A large fender ring snaps on to the twin tubes of a pool cleaner. This part sits on the tubes and gives the ring's hub its hold. Heights are from the tube sockets' mouths, on which the part rests.

- Two ASA tubes, 32 mm outside, 44 mm between axes; the part is fixed to them for good.
- The hub is an oval collar round both tubes, 43.8 mm wide inside and open at one end by a gap of 33 mm, which makes it a U with two legs. Its ledge comes down to 22 mm.
- Inside that, a lip 39 mm wide hangs from the ledge to 15 mm and must find a wall to bear against.
- Two opposite tabs, 12 mm wide, with barbs 1.6 mm deep whose upper faces lie at 14 mm. The owner spreads them to take the ring off.
- A knock of 30 N on the ring acts 165 mm from the tubes' middle, about 5 N m.
- Pool water and sun; 50,000 a year.

Five newton-metres have to pass from a removable hub into two smooth tubes. An open-topped oval box does it: 43.4 mm wide and 22 high, with a floor of 2 mm and walls that thin from 2.3 mm at the floor to 1.8 at the top. The hub's ledge rests on its top edge, and its collar and lip take the wall between them, so the legs of the hub cannot spread.

Two collars stand up from the floor round the tubes, 8 mm high. Their bore of 32.3 mm leaves 0.15 a side for solvent cement, which is why the sleeve is ASA like the tubes. They end well below the lip at 15 mm.

A window in each long side takes a tab's barb. It is 12.6 mm wide and 4 high, with its upper edge at 14.3, so the barb latches with 0.3 mm to spare. The sleeve is moulded with its parting at the floor, and two small slides form the windows.

The part in build123d (millimetres):

```python
"""Clip sleeve."""

from build123d import *

DRAFT = 0.7
CATCH_GAP = 0.3  # behind every barb, so that it latches at the ends of the tolerances
TUBE_OFF = 22  # each tube from the middle
BODY_TOP = 38
SLEEVE_W, SLEEVE_H, SLEEVE_WALL, SLEEVE_COLLAR, SLEEVE_BORE = 43.4, 22, 2, 8, 32.3
TAB_W = 12
TAB_DROP = 4
CLIP_AT = 53


def turned(*outline):
    """A round body from its outline in radius and height."""
    with BuildPart() as body:
        with BuildSketch(Plane.XZ):
            Polygon(*outline, align=None)
        revolve(axis=Axis.Z)
    return body.part


CATCH_AT = CLIP_AT - 1


def sleeve_bore():
    bore = SLEEVE_BORE / 2
    return turned((0, 0), (bore + 0.5, 0), (bore + 0.1, 0.5), (bore, SLEEVE_COLLAR), (0, SLEEVE_COLLAR))


def catch_windows():
    """Where the hub's tabs catch in the sleeve"""
    with BuildPart() as windows:
        with Locations([(side * SLEEVE_W / 2, 0, CATCH_AT + CATCH_GAP - BODY_TOP) for side in (1, -1)]):
            Box(4 * SLEEVE_WALL, TAB_W + 0.6, TAB_DROP, align=(Align.CENTER, Align.CENTER, Align.MAX))
    return windows.part


bore = SLEEVE_BORE / 2
with BuildPart() as sleeve:
    with BuildSketch():
        SlotCenterToCenter(2 * TUBE_OFF, SLEEVE_W, rotation=90)
    extrude(amount=SLEEVE_H, taper=DRAFT)
    with BuildSketch(Plane.XY.offset(SLEEVE_WALL)):
        SlotCenterToCenter(2 * TUBE_OFF, SLEEVE_W - 2 * SLEEVE_WALL - 0.6, rotation=90)
    extrude(amount=SLEEVE_H, taper=-DRAFT, mode=Mode.SUBTRACT)
    with Locations((0, TUBE_OFF), (0, -TUBE_OFF)):
        add(turned((0, 0), (bore + 1.6, 0), (bore + 1.4, SLEEVE_COLLAR), (0, SLEEVE_COLLAR)))
        add(sleeve_bore(), mode=Mode.SUBTRACT)
    add(catch_windows(), mode=Mode.SUBTRACT)

result = sleeve.part
```
